- Connects a wheel's hub to its rim drum, and keeps the tyre's inboard bead on the drum.
- All diameters are about the wheel's axis.
- Hub: 46 mm spigot with a 114 mm flange behind; four M6 bolts on a 100 mm circle.
- Drum: 165 mm outside, 149 mm inside; ten M4 screws on a 157 mm circle, the first 18° from an M6 bolt.
- The tyre's sidewall starts to bulge at 183 mm diameter.
- Drive torque peaks at 61 N m.
- Jolts of 1.3 kN act 27 mm outboard of the drum's inboard end. Turning adds 250 N sideways at the ground, 133 mm from the axis.
- Water and mud get inside the drum and must be able to leave.
- We need 400 a year.

Everything this part joins is flat or round, so a flat plate does the job. It is laser-cut from 4 mm 6061-T6 and powder coated. The bore and the faces under flange, drum, nuts and screw heads are masked: 0.08 mm of powder would take 0.16 mm of the bore's 0.2 mm play, and would creep under the bolts and screws.

The 46.2 mm bore centres it on the hub. Where the wheel presses it inboard, the flange supports it out to 114 mm, which leaves only 17.5 mm free before the drum. Jolt and side force together tip the wheel with about 68 N m. Spread round the drum's bore that is 3.9 N/mm. At the flange's smaller edge it is 3.9 × 149 / 114 = 5.1 N/mm, and 5.1 × 17.5 × 6 / 4² = 33 MPa before allowing for the openings.

The other half is pulled outboard, off the flange, and hangs on the bolts. It pulls with 2 × 3.9 × 74.5 = 580 N. If one bolt takes all of that, 24.5 mm from the drum's bore, the 77 mm of plate between two openings, less the bolt's hole, sees 580 × 24.5 × 6 / (77 × 4²) = 69 MPa. 6061-T6 yields at about 240 MPa.

At peak torque each M6 bolt passes 61 / 0.05 / 4 = 305 N.

The outside diameter is 182 mm. It stands 8.5 mm above the drum and holds the bead, yet stays inside the sidewall's bulge.

Four rounded triangular openings lie just inside the drum's bore, midway between the hub bolts, and let water and mud out.

The model, in FreeCAD:

```python
"""Wheel disc."""

import math
import FreeCAD as App
import Part
from FreeCAD import Vector

SLIP = 0.2  # play of the laser-cut bore on the hub
M6_CLEAR = 6.6
M4_CLEAR = 4.5
RING_D = 182
RIM_SCREWS, RIM_PCD = 10, 157
DISC_T, DRAIN_AT, DRAIN_R = 4, 66, 11  # thickness
HUB_D = 46
WHEEL_BOLTS = 4
WHEEL_PCD = 100


def polar(r, degrees):
    return Vector(r * math.cos(math.radians(degrees)), r * math.sin(math.radians(degrees)), 0)


def circle_of(d, count, start=0):
    return [polar(d / 2, start + k * 360 / count) for k in range(count)]


RIM_HOLES = circle_of(RIM_PCD, RIM_SCREWS, 180 / RIM_SCREWS)
WHEEL_HOLES = circle_of(WHEEL_PCD, WHEEL_BOLTS)

corners = circle_of(2 * DRAIN_R, 3, 180)
drain = Part.Face(Part.makePolygon(corners + corners[:1])).extrude(Vector(0, 0, DISC_T))
upright = [e for e in drain.Edges if e.BoundBox.ZLength > DISC_T / 2]
drain = drain.makeFillet(2, upright)
drain.translate(Vector(DRAIN_AT, 0, 0))

cuts = [Part.makeCylinder((HUB_D + SLIP) / 2, DISC_T)]
for k in range(WHEEL_BOLTS):
    cuts.append(drain.rotated(Vector(0, 0, 0), Vector(0, 0, 1), 45 + k * 360 / WHEEL_BOLTS))
cuts += [Part.makeCylinder(M6_CLEAR / 2, DISC_T, p) for p in WHEEL_HOLES]
cuts += [Part.makeCylinder(M4_CLEAR / 2, DISC_T, p) for p in RIM_HOLES]

disc = Part.makeCylinder(RING_D / 2, DISC_T).cut(cuts)

result = disc
Part.show(result)
```
